A condenser receives its vapour through this socket, which takes the cone of a still head.

Measure upward from the flame seam at its foot. There it is fused to a neck 24.9 mm outside and 20.9 mm inside. The ground bore is NS 24/40 to ASTM E676: 20 mm at height 10, widening to 24 mm at height 50, where the mouth is. The socket is ground before it is fused on, and the 10 mm below the taper keeps the flame's heat from distorting it.

A separate joint clip hooks under an edge at the mouth, made for 31 mm across. Users push the greased cone in with up to 15 N and twist it out with up to 20 N. Boiling solvents and 121 °C steam reach the inside, and condensate must run down freely. 2,000 are needed a year.

The neck is glass and the joint is a ground-glass standard, so this is borosilicate 3.3 tube, hot-tooled, annealed and then ground inside with a diamond cone.

The wall over the taper is about 2 mm. Even without friction, a 15 N push on the 1:10 taper spreads 300 N over about 2,760 mm², or 0.11 MPa. That gives 0.11 × 11 / 2 = 0.6 MPa of hoop stress, which is little for glass.

Below the taper the shank bulges to about 26.6 mm outside and about 22.7 mm inside. The grinding wheel can run out there without leaving a step at the taper's narrow end. The bulge narrows steadily downward, so condensate runs off.

At the mouth a bead 31 mm across and 4.5 mm high stands 1.7 mm proud of the wall for the clip. Its corners are rounded, and the inner lip is fire-polished to 0.4 mm so that an entering cone does not chip it.

CAD program (CadQuery, mm):

```python
"""Socket. NS 24/40 socket on its bulged shank, with a bead for a joint clip.

Z points up along the axis; the flame seam at the foot lies at Z = 13, the mouth at Z = 63.
"""

import cadquery as cq

JOINT_R, JOINT_L, JOINT_TAPER = 12, 40, 0.1
JOINT_END_R = JOINT_R - JOINT_TAPER * JOINT_L / 2
BEAD_R, BEAD_H = 15.5, 4.5
POLISH = 0.4  # radius of a fire-polished edge
SHANK_L = 10  # plain glass between a ground taper and its flame seam
WALL = 2
RING_H = 3
WAIST_R, BULB_R, BULB_Z, BULB_L = 10.5, 13.5, 18.5, 23

BULB_SEAM = (WAIST_R + (BULB_R - WAIST_R) * (BULB_L - SHANK_L - RING_H) / (BULB_Z - RING_H), BULB_L - SHANK_L)
SOCKET_TAPER = [(JOINT_END_R, BULB_L), (JOINT_R, BULB_L + JOINT_L)]
BEAD_Z = BULB_L + JOINT_L - BEAD_H
SOCKET_OUTER = [BULB_SEAM, (BULB_R, BULB_Z, 7), (JOINT_END_R + WALL, BULB_L, 3), (JOINT_R + WALL - JOINT_TAPER * BEAD_H / 2, BEAD_Z, 0.5),
                (BEAD_R, BEAD_Z, 1), (BEAD_R, BEAD_Z + BEAD_H, 1.5)]
SOCKET_INNER = [(BULB_SEAM[0] - WALL, BULB_SEAM[1]), (BULB_R - WALL, BULB_Z, 5), SOCKET_TAPER[0], (*SOCKET_TAPER[1], POLISH)]
section = SOCKET_OUTER + SOCKET_INNER[::-1]

half = cq.Sketch().polygon([p[:2] for p in section + section[:1]])
for r, z, radius in (p for p in section if len(p) == 3):
    half = half.reset().vertices(cq.selectors.NearestToPointSelector((r, z, 0))).fillet(radius)
half.reset()

result = cq.Workplane("XZ").placeSketch(half).revolve(360, (0, 0, 0), (0, 1, 0))
```
